The rear half of a wall-hung motor starter's enclosure carries the switchgear and takes the cables. Datum: wall at z 0, x right and y up from the middle.
- Wall: four M6 screws, 12 mm washers, at x ±37, y ±81; total 2.95 kg.
- End faces at y ±95: M25 glands at x ±22, z 31; brackets for the cover screws at x 0, z 56.5 to 68.5.
- Cover: seat at z 77.5, from 143 × 193 to 145 × 195 mm; rim 148 × 198 mm inside.
- Main wires: z 87 upward, reachable with the cover off.
- Switchgear: x ±65, y ±88, on studs standing at z 3.
- Earth: M6 nut, 7.9 mm spigot, behind the right wall at y -36, z 52.
- Cannot burn; excludes a 1 mm wire; earthed within 0.1 Ω.
- 20,000 a year, tools spread over five years.

Walls that cannot burn and must conduct to earth point to steel, here DC01. A folded tray has four corner seams, or 80,000 a year to weld. A deep-drawn shell has none, and 100,000 pieces share its tool. Drawing needs large radii: 27 mm at the upright corners and 5 mm round the floor. The bend under the flange is only 1.5 mm, and 1 mm sheet tears if it is drawn over less than about 4 mm. So the shell is drawn over a larger radius, and a second stroke sets this bend before the edge is trimmed. Holes are pierced afterwards.

Sheet of 1 mm is enough, as each wall screw carries about 29 N / 4 = 7 N. The edge stops at 77.5 mm, 9.5 mm behind the lowest main wires. It turns out into a 145 × 195 mm flange, which seats the cover and leaves 1.5 mm inside its rim.

Four feet, embossed 2 mm, hold the floor off the wall and give the washers flat 12.7 mm seats. The gland holes are 25.3 mm. The earth hole is 8 mm, for a weld nut, because 1 mm of sheet holds only one turn of M6 thread.

CAD program (OpenSCAD, mm):

```openscad
// Base.

$fn = 96;
eps = 0.01;

CLEAR = 6.6;  // clearance hole for M6
WELD_NUT = [11, 5, 8];
SHEET = 1;
COVER_W = 140;
COVER_L = 190;
COVER_R = 28;
RIM_TOP = 78.5;
RIM_R = 1.5;
RIM_STEPS = 8;
BASE_W = COVER_W - 2 * SHEET;
BASE_L = COVER_L;
BASE_R = COVER_R - SHEET;
BASE_EDGE = 5;
BASE_TOP = RIM_TOP - SHEET;
BASE_LIP = 2.5;  // flange under the cover's rim
// embossed feet for M6 wall screws and their washers
FOOT_D = 13.5;
FOOT_H = 2;
FOOT_X = 37;
FOOT_Y = 81;
// holes for M25 glands
ENTRY_D = 25.3;
ENTRY_X = 22;
ENTRY_Z = 31;
EARTH_Y = -36;
EARTH_Z = 52;

// Hull of the children set at the corner centres of a rounded rectangle.
module rounded(w, l, r) {
    hull()
        for (x = [-1, 1], y = [-1, 1])
            translate([x * (w / 2 - r), y * (l / 2 - r), 0])
                children();
}

module at_feet() {
    for (x = [-1, 1], y = [-1, 1])
        translate([x * FOOT_X, y * FOOT_Y, 0])
            children();
}

// The base filled solid: its outside at inset 0, its inside at inset SHEET.
module base_form(inset) {
    w = BASE_W - 2 * inset;
    l = BASE_L - 2 * inset;
    r = BASE_R - inset;
    under = BASE_TOP - SHEET + inset;
    top = under + eps;
    edge = BASE_EDGE - inset;
    edge_z = FOOT_H + inset + edge;
    rim = RIM_R + inset;

    // tub with a rounded bottom edge
    rounded(w, l, r) {
        translate([0, 0, edge_z])
            rotate_extrude()
                translate([r - edge, 0])
                    circle(edge, $fn = 48);
        translate([0, 0, edge_z])
            cylinder(r = r, h = top - edge_z);
    }

    // wall flaring out into the flange
    for (i = [0 : RIM_STEPS - 1]) {
        a = 90 * i / RIM_STEPS;
        b = 90 * (i + 1) / RIM_STEPS;
        za = under - rim * (1 - sin(a));
        zb = under - rim * (1 - sin(b));
        ra = r + rim * (1 - cos(a));
        rb = r + rim * (1 - cos(b));
        rounded(w, l, r) {
            translate([0, 0, za])
                cylinder(r1 = ra, r2 = rb, h = zb - za);
            translate([0, 0, zb])
                cylinder(r = rb, h = top - zb);
        }
    }

    // feet
    foot_r = FOOT_D / 2 - 0.4 * inset;
    at_feet()
        translate([0, 0, inset])
            cylinder(r1 = foot_r, r2 = foot_r + FOOT_H + eps, h = FOOT_H + eps);
}

module flange() {
    r = COVER_R + BASE_LIP;
    rounded(COVER_W + 2 * BASE_LIP, COVER_L + 2 * BASE_LIP, r)
        translate([0, 0, BASE_TOP - SHEET])
            cylinder(r = r, h = SHEET);
}

module base() {
    difference() {
        union() {
            base_form(0);
            flange();
        }
        base_form(SHEET);

        at_feet()
            translate([0, 0, -eps])
                cylinder(d = CLEAR, h = FOOT_H);

        for (x = [-ENTRY_X, ENTRY_X])
            translate([x, 0, ENTRY_Z])
                rotate([90, 0, 0])
                    cylinder(d = ENTRY_D, h = BASE_L + 2 * eps, center = true);

        translate([BASE_W / 2, EARTH_Y, EARTH_Z])
            rotate([0, 90, 0])
                cylinder(d = WELD_NUT[2], h = 2 * SHEET + 2 * eps, center = true);
    }
}

base();
```
